- Connects a dust extraction hose to the duct of a grinding wheel guard.
- The duct ends in a flat, upward-facing rectangular mouth, 46 x 41 mm inside and 50 x 45 mm outside, in 2 mm steel sheet. The stub stands centred on it and is joined permanently.
- The hose has a 64 mm bore, is pushed on from above and held with a clip. It needs at least 40 mm to grip.
- The wheel guard's side is 58 mm from the stub's axis.
- Loads: the hose's weight and a tug as the head moves up and down.
- Abrasive dust and coolant mist.
- 300 a year.

A round hose has to meet a rectangular duct, and a plain tube would leave the joint open. So the stub has a floor: a 4 mm thick ring at its lower end that closes the gaps, up to 6.5 mm wide, between the mouth's flat sides and the tube's 58 mm bore.

The outside is 64 mm to suit the hose. The mouth's inner corners lie 30.8 mm from the axis, so the 32 mm radius of the floor covers them. The hole in the floor is 40 mm, just inside the mouth's 41 mm width.

Above the floor the bore opens to 58 mm. That leaves a 3 mm wall, stiff enough for a hose clip and thick enough to weld. The stub is 48 mm long, which gives the hose its 40 mm with some over for the weld at the foot.

It is turned in mild steel from thick-walled tube, so the 40 mm hole is there already, and it welds straight to the duct's sheet. Paint protects it.

The model, in CadQuery:

```python
"""Extraction stub."""

import cadquery as cq

result = (
    cq.Workplane("XY")
    .circle(64 / 2)
    .circle(40 / 2)
    .extrude(48)
    .cut(cq.Workplane("XY", origin=(0, 0, 4)).circle(58 / 2).extrude(48 - 4))
)
```
